A robot's pedestal needs a plate that joins its column to a workshop floor, 4,000 a year. With the plate's centre as datum, seen from the floor side, the column is 225 mm square and has eight M8 threads at x, y = (±90, ±90), (45, 90), (90, -45), (-45, -90) and (-90, 45) mm; the floor has four M12 anchors in a 340 mm square, with their nuts on top. The plate must lie flat within 450 mm square, and carries up to 900 N m of tipping and 430 N m of twist in a dry, dusty shop.

The plate has to lie flat, so the column's screws must vanish into its underside. That sets the thickness: an M8 head is 8 mm high, its counterbore is 9 mm deep, and 7 mm stay under the head, 16 mm in all.

Strength asks for less. At 400 mm square, the far edge lies 370 mm from the pulling anchors, so each of the two takes 900 / (2 × 0.37) = 1.2 kN. They stand 80 mm outside the nearest row of column screws, which bends the plate there with 195 N m. Less three counterbores, that is 195,000 / ((400 - 3 × 14) × 16² / 6) = 13 MPa.

6061-T6 plate is milled round its outline and drilled. The anchor holes are 14 mm, which gives M12 anchors 1 mm each way for drilling errors in concrete. Corners have a radius of 10 mm and edges a 0.5 mm chamfer, since people walk past.

CAD program (CadQuery, mm):

```python
"""Floor plate."""

import cadquery as cq

CLEAR = {2.5: 2.9, 3: 3.4, 4: 4.5, 5: 5.5, 6: 6.6, 8: 9}
RAIL = 45
FLOOR_PLATE = 400
PEDESTAL_PLATE_T = 16
PLATE_CORNER, PLATE_SEAT, PLATE_EDGE = 10, 7, 0.5
ANCHOR_PITCH, ANCHOR_D = 340, 14
PLANK_CELLS = 4
PLANK_SCREWS = [-1.5 * RAIL, 1.5 * RAIL]


def spaced(count, start=0):
    return [start + 360 * k / count for k in range(count)]


PLANK_PLACES = [
    cq.Location((0, 0, 0), (0, 0, 1), a) * cq.Location((-RAIL / 2, -PLANK_CELLS * RAIL / 2, 0))
    for a in spaced(4)
]
COLUMN_BOLTS = [(place * cq.Location((x, 0, 0))).toTuple()[0][:2] for place in PLANK_PLACES for x in PLANK_SCREWS]
FLOOR_BOLTS = [(x, -y) for x, y in COLUMN_BOLTS]  # that plate lies face down


def pedestal_plate(width, bolts):
    """The column bears on z = 0."""
    return (
        cq.Workplane("XY")
        .box(width, width, PEDESTAL_PLATE_T, centered=(True, True, False))
        .edges("|Z")
        .fillet(PLATE_CORNER)
        .faces("<Z or >Z")
        .edges()
        .chamfer(PLATE_EDGE)
        .faces(">Z")
        .workplane(origin=(0, 0, 0))
        .pushPoints(bolts)
        .cboreHole(CLEAR[8], 2 * 7, PEDESTAL_PLATE_T - PLATE_SEAT)
    )


plate = pedestal_plate(FLOOR_PLATE, FLOOR_BOLTS)
result = (
    plate.faces("<Z")
    .workplane(origin=(0, 0, 0))
    .rarray(ANCHOR_PITCH, ANCHOR_PITCH, 2, 2)
    .cskHole(ANCHOR_D, ANCHOR_D + 2 * PLATE_EDGE, 90)
)
```
